Design the front side rail of a short belt conveyor on a sorting robot. It holds one end of both rollers and ties the conveyor to its legs.

Datum: midway between the roller axes, on the rail's inner face; x along the belt, z up.
- Drive roller: fixed 12 mm axle at x = 163, with a flat facing outward. It must not turn.
- Idler: 12 mm axle at x = −163. It must slide 16 mm inward to release the belt and 5 mm outward to tension it. An M5 thread crosses its end, 6 mm outside the datum face. The belt pulls each axle end inward with 430 N.
- Two cross members butt against the inner face, with M5 threads at x = 128 and −96, z = ±12.
- Two legs, 25 mm wide, stand against the outer face. Their 5.5 mm holes lie at x = ±108.5, z = ±12.
- Static charge from the belt leaves by the drive axle, through the rail and into the legs.

The belt's outside runs at 27 mm radius round both axes. Parcels slide across, so nothing may rise above it. The rail may be up to 15 mm thick. Keep it light. 800 a year.

The belt's own outline sets the shape: a bar with round ends of 27 mm radius, 380 mm long, flush with the belt. It is milled from 6061-T6 flat bar and powder coated, with its edges broken by 0.5 mm. The axle's bore, the slot, the threads and the outer face under the legs are masked and stay bare: 0.07 mm of powder on each wall would close the slot to 11.96 mm and jam the idler's axle, and coated seats would stop the static charge.

Thickness follows from the tensioning screw, which enters through the rounded end. Its head sinks into a 9 mm counterbore, and 12 mm of bar leave 1.5 mm on each side of that. The screw pulls the idler's axle along a slot 12.1 wide and 33.1 mm long, which gives the 21 mm of travel. At the other end, a set screw presses on the drive axle's flat.

The legs' screws find M5 threads in the rail. The cross members' screws pass through from outside. At x = −96 a leg covers half of the screw's head, so all four heads are sunk 5.5 mm.

Between the screws the bar has little to do. A pocket of 180 × 40 mm, 7 mm deep, saves about 0.14 kg and leaves a 5 mm web.

The model, in build123d:

```python
"""Front rail. Here y is up, and z points outward from the inner face, which lies on z = 0."""

from build123d import *

ROLLER_X = 163
ROLLER_D = 50
BELT_T = 2
NOSE_R = ROLLER_D / 2 + BELT_T
RAIL_T = 12
RAIL_EDGE = 0.5
RAIL_SCREW_Z, RAIL_POCKET, RAIL_POCKET_X, RAIL_POCKET_R = 12, (180, 40, 7), 5, 8
GROOVE_W, GROOVE_END, LEAD_WINDOW, LEAD_WINDOW_X = 7, 154, (34, 18), 72  # for the drive roller's leads, which pass through the rear rail only; not cut here
SINK_D, SINK_DEEP = 9.5, 5.5
TAKE_UP = (16, 5)  # idler travel: inward to release the belt, outward to tension it
JACK_SEAT, JACK_SINK, SET_LEAD = 19, 9, 9  # the screws in the noses
AXLE_D = 12
MEMBER_X = (128, -96)
COVER_W = 244
COVER_T = 1
LEG_W = 25
LEG_X = COVER_W / 2 - COVER_T - LEG_W / 2
CLEAR = {3: 3.4, 4: 4.5, 5: 5.5, 6: 6.6, 10: 11}
SIDES = (1, -1)


def grid(w, h, x=0, y=0):
    """The corners of a rectangle about x, y."""
    return [(x + i * w / 2, y + j * h / 2) for i in SIDES for j in SIDES]


def facing(at, way):
    """A place whose z points that way."""
    return Plane(origin=at, z_dir=way).location


MEMBER_SCREWS = [(x, s * RAIL_SCREW_Z) for x in MEMBER_X for s in SIDES]
RAIL_SCREWS = grid(2 * LEG_X, 2 * RAIL_SCREW_Z)


def open_wires(face):
    """A plate's outline, and the openings that no screw fills."""
    return [face.outer_wire(), *face.inner_wires().filter_by(lambda w: w.bounding_box().size.X > CLEAR[10])]


def open_edges(plate):
    """The edges of those wires, on the rail's inner and outer faces."""
    faces = plate.faces().sort_by(Axis.Z)
    return [edge for face in (faces[0], faces[-1]) for wire in open_wires(face) for edge in wire.edges()]


IDLER_SLOT = (AXLE_D + sum(TAKE_UP) + 0.1, AXLE_D + 0.1)
IDLER_SLOT_X = -ROLLER_X + (TAKE_UP[0] - TAKE_UP[1]) / 2
grooved = False

nose = ROLLER_X + NOSE_R
with BuildPart() as bar:
    with BuildSketch():
        SlotCenterToCenter(2 * ROLLER_X, 2 * NOSE_R)
    extrude(amount=RAIL_T)
    with BuildSketch():
        with Locations((RAIL_POCKET_X, 0)):
            RectangleRounded(*RAIL_POCKET[:2], RAIL_POCKET_R)
        if grooved:  # only in the rear rail
            SlotOverall(GROOVE_END, GROOVE_W, align=(Align.MIN, Align.CENTER))
    extrude(amount=RAIL_POCKET[2], mode=Mode.SUBTRACT)
    with BuildSketch():
        with Locations((IDLER_SLOT_X, 0)):
            SlotOverall(*IDLER_SLOT)
        with Locations((ROLLER_X, 0)):
            Circle(AXLE_D / 2)
        with Locations(*RAIL_SCREWS):
            Circle(5 / 2)
        if grooved:
            with Locations((LEAD_WINDOW_X, 0)):
                SlotOverall(*LEAD_WINDOW)
    extrude(amount=RAIL_T, mode=Mode.SUBTRACT)
    chamfer(open_edges(bar), RAIL_EDGE)
    with Locations((0, 0, RAIL_T)), Locations(*MEMBER_SCREWS):
        CounterBoreHole(CLEAR[5] / 2, SINK_D / 2, SINK_DEEP)
    with Locations(facing((-nose, 0, RAIL_T / 2), (-1, 0, 0))):  # jack screw
        CounterBoreHole(CLEAR[5] / 2, JACK_SINK / 2, NOSE_R - JACK_SEAT, NOSE_R)
    with Locations(facing((nose, 0, RAIL_T / 2), (1, 0, 0))):  # set screw on the motor roller's flat
        CounterBoreHole(5 / 2, CLEAR[5] / 2, SET_LEAD, NOSE_R)

result = bar.part
```
